- Carries two of a bench tester's four feet and stiffens its sheet base from below. One runs along the front, one along the rear.
- Datum: the underside of the base, on the line through the two feet, midway between them.
- Feet: rubber, 20 mm across, at 251 mm either side. Each is held by an M4 screw from below and seats 18.5 mm under the datum, level with the base's skirts.
- Base: 1.5 mm steel. Its skirts leave 537 mm of length, and 18.5 mm from the feet's line to the nearest long skirt.
- On the rear line, two M3 screws with 7 mm washers enter the base at 52.5 mm either side. They must stay reachable from below.
- Load: half of a 34 kg filled tester, spread along the length.
- Spilled water may reach it.
- 600 a year.

The feet stand 502 mm apart and the base is thin sheet, so this piece has to work as a beam. I fold a channel from 1.5 mm DC01 steel, 30 mm wide and 18.5 mm high, with its web down. The web takes the feet, and the flanges' edges meet the base. The outer flange stands 3.5 mm from the long skirt, too close for a torch, so only the inner one is stitch-welded, before powder coating. The feet press the outer one against the base.

Half the tester is about 170 N. Spread over 502 mm it gives 170 × 502 / 8 = 10.7 N·m at the middle. At the access holes, the weakest section, I get about 43 MPa, against a yield point of at least 140 MPa.

The holes at 251 mm are 5.4 mm, for self-clinching M4 nuts, because nobody can reach into the closed channel. Two 10 mm holes at 52.5 mm let a washer and screwdriver through. Both rails have them, so there is only one part to cut. At 532 mm long, it clears the skirts by 2.5 mm at each end.

CAD program (build123d, mm):

```python
"""Foot rail, the way up it is used; z = 0 is the web's underside, 18.5 below the brief's datum."""

from build123d import *

SHEET, BEND = 1.5, 1  # painted sheet and its inside radius
FOOT_X = 251
BASE_H = 20
RAIL_W, RAIL_L, RAIL_ACCESS = 30, 532, 10  # channel that carries two feet
SUPPLY_SCREWS = (105, 77)
CLINCH_HOLE = 5.4


def folded(plane, corners, thickness=SHEET, radius=BEND):
    """The section of a folded sheet whose middle runs through the corners."""
    with BuildSketch(plane) as section:
        with BuildLine():
            FilletPolyline(*corners, radius=radius + thickness / 2)
        trace(line_width=thickness)
    return section.sketch


y, top = (RAIL_W - SHEET) / 2, BASE_H - SHEET
with BuildPart() as rail:
    extrude(folded(Plane.YZ, [(-y, top), (-y, SHEET / 2), (y, SHEET / 2), (y, top)]), amount=RAIL_L / 2, both=True)
    with GridLocations(2 * FOOT_X, 0, 2, 1):
        Hole(CLINCH_HOLE / 2)
    with GridLocations(SUPPLY_SCREWS[0], 0, 2, 1):
        Hole(RAIL_ACCESS / 2)

result = rail.part
```
